Brush that gets inside the tracks of a small vehicle can catch in its suspension dampers, and a light guard is wanted outboard of them, 400 a year. It is held at its front end only, in a steel boss 16 mm long with a 6.1 mm cross hole and a 3 mm dowel through the middle; from that dowel the guard should reach at least 110 mm to the rear and hang at least 30 mm down at its far end, without an open end that points rearward. A return wheel begins 161 mm behind the dowel, road wheels rise to 52 mm below it, and a branch may press sideways on the far end with 50 N, after which the guard must spring back.

A guard held at one end and pushed at the other should be springy, so I bend it from 6 mm spring steel wire. The 50 N acts about 119 mm from the boss and gives 6 N m, or 280 MPa in the wire where it leaves the boss. Mild steel would stay bent; spring wire returns, after moving about 2 mm.

The wire runs straight for 127 mm, turns down and forward through 125° and then 47°, and ends in a 34 mm leg that points forward. Its end lies about 41 mm below the bar, so brush slides off the rounded rear bend and finds no open end there. The bend's outside is 130 mm behind the dowel, clear of the return wheel.

Both bends have a 9 mm radius and lie in one plane, so one tool and one setting make them. A 3.1 mm hole 9 mm from the front end takes the dowel, which stops the guard from turning or sliding out. The hole sits in the middle of the boss, where half of the bending is left, 3 N m. But the sideways push acts along the hole, which leaves only 5.8 of the wire's 21 mm³ of section modulus, so the stress is highest here, about 510 MPa. Spring wire of this size yields only near 1000 MPa, so it still returns.

The model, in FreeCAD:

```python
"""Side hook. A guard rod of spring wire, which fends branches off the shocks: it runs along X, turns down, and comes forward again.
X runs to the rear from the wire's front end, which lies 9 ahead of the dowel, and Y runs up."""

import FreeCAD as App
import Part
from FreeCAD import Vector

DOWEL_HOLE = 3.1
HOOK_D = 6
HOOK_R = 9
HOOK_L, HOOK_TURNS = 127, ((125, 22), (47, 34))  # its bar; then each bend, and the straight after it
HOOK_ROOT = 9

end = Vector(HOOK_L, 0, 0)
path = [Part.LineSegment(Vector(0, 0, 0), end).toShape()]
heading = 0
for angle, length in HOOK_TURNS:
    # spokes from the bend's centre to its start, middle and end
    first, middle, last = [
        App.Rotation(Vector(0, 0, 1), heading - a).multVec(Vector(0, HOOK_R, 0))
        for a in (0, angle / 2, angle)
    ]
    centre = end - first
    heading -= angle
    start = centre + last
    path.append(Part.Arc(end, centre + middle, start).toShape())
    end = start + App.Rotation(Vector(0, 0, 1), heading).multVec(Vector(length, 0, 0))
    path.append(Part.LineSegment(start, end).toShape())

profile = Part.Wire([Part.Circle(Vector(0, 0, 0), Vector(1, 0, 0), HOOK_D / 2).toShape()])
hook = Part.Wire(path).makePipeShell([profile], True, False)
hook = hook.cut(Part.makeCylinder(DOWEL_HOLE / 2, 2 * HOOK_D, Vector(HOOK_ROOT, 0, -HOOK_D)))

result = hook
Part.show(result)
```
